- This nut clamps the bonnet of a tritium valve onto a copper gasket. It comes off whenever the bellows is replaced.
- Heights are from the top of the valve's body block, z = 0.
- Body neck: 316L, M28 x 1 thread from z = 4.5 to 12.1.
- Bonnet: 316, 26.8 mm flange with its top at z = 21.7, and a 16 mm threaded shank above. The gasket seals on a 21.5 mm circle beneath the flange.
- A locknut on the shank starts at z = 25.5.
- Tightening torque 50 Nm, which gives 7 to 12 kN depending on friction.
- Two 1.5 mm leak holes open on one side of the bonnet's rim, at z = 15.9 and 20.2. A helium sniffer must be able to test both from outside, wherever the nut comes to rest.
- Bake at 120 °C. The nut is outside the gas.
- 300 valves a year, with one nut each.

The nut has to clamp hard and still let helium out. A groove 28.4 mm in diameter and 8.5 mm wide lies behind the thread and spans both leak holes. It collects helium all round, so the nut's final angle doesn't matter. Three 4 mm radial holes lead outwards from it. They take the sniffer and also a three-pin spanner, so the outside can stay round and be turned from plain bar.

At 38 mm outside, the wall round the groove is 4.8 mm thick. Less the three holes it has 443 mm², and 12 kN gives 27 MPa. The roof over the bonnet's flange is 3.3 mm thick; in shear at the flange's edge it sees 12,000/(π × 27 × 3.3) = 43 MPa.

The nut is 22 mm long. It stands 3 mm above the block and ends 0.5 mm below the locknut.

Stainless on stainless tends to seize under this load, so thread and shoulder of the 316 nut are silvered.

The model, in CadQuery:

```python
"""Bonnet nut, drawn with its foot at z = 0, 3 mm above the top of the block.

NECK_TOP, RING_Z, BONNET_Z and UNION_Z are heights above the block's base, 33.5 mm below its top.
"""

import cadquery as cq

EDGE = 0.3  # broken edges
BEAD_H = 0.4
NECK_D = 28
FINE = 1  # pitch of the thread on the neck and in this nut
NECK_TOP = 49
GASKET_T = 0.8
RING_T = 2
BONNET_D = 16
BONNET_FLANGE = 3
RING_Z = NECK_TOP + GASKET_T + BEAD_H
BONNET_Z = RING_Z + RING_T
UNION_Z, UNION_D, UNION_H, UNION_FOOT_D, UNION_TOP_D, UNION_STEP = 36.5, 38, 22, 30, 32, 1.5
UNION_THREAD, UNION_RELIEF = 9.5, 8.5
SNIFF_D, SNIFF_ANGLES = 4, (45, 90, 135)  # for the sniffer and a three-pin spanner
UNION_DEPTH = BONNET_Z + BONNET_FLANGE - UNION_Z
SNIFF_Z = UNION_THREAD + UNION_RELIEF / 2

# (radius, z) points of the turned outside, from below
UNION_OUT = [
    (UNION_FOOT_D / 2, 0),
    (UNION_D / 2, (UNION_D - UNION_FOOT_D) / 2),
    (UNION_D / 2, UNION_H - UNION_STEP - (UNION_D - UNION_TOP_D) / 2),
    (UNION_TOP_D / 2, UNION_H - UNION_STEP),
    (UNION_TOP_D / 2, UNION_H - EDGE),
    (UNION_TOP_D / 2 - EDGE, UNION_H),
]

# (radius, z) points of the bore with its thread relief, from above
BONNET_R = (BONNET_D + 0.4) / 2
UNION_IN = [
    (BONNET_R + EDGE, UNION_H),
    (BONNET_R, UNION_H - EDGE),
    (BONNET_R, UNION_DEPTH + 0.5),
    (BONNET_R + 0.5, UNION_DEPTH),
    ((NECK_D - FINE) / 2, UNION_DEPTH),
    ((NECK_D - FINE) / 2, UNION_THREAD + UNION_RELIEF),
    ((NECK_D + 0.4) / 2, UNION_THREAD + UNION_RELIEF),
    ((NECK_D + 0.4) / 2, UNION_THREAD),
    (NECK_D / 2, UNION_THREAD),
    (NECK_D / 2, EDGE),
    (NECK_D / 2 + EDGE, 0),
]

nut = cq.Workplane("XZ").polyline(UNION_OUT + UNION_IN).close().revolve(360, (0, 0, 0), (0, 1, 0))

sniff = cq.Workplane("YZ", origin=(0, 0, SNIFF_Z)).circle(SNIFF_D / 2).extrude(UNION_D)
for angle in SNIFF_ANGLES:
    nut = nut.cut(sniff.rotate((0, 0, 0), (0, 0, 1), angle))

result = nut
```
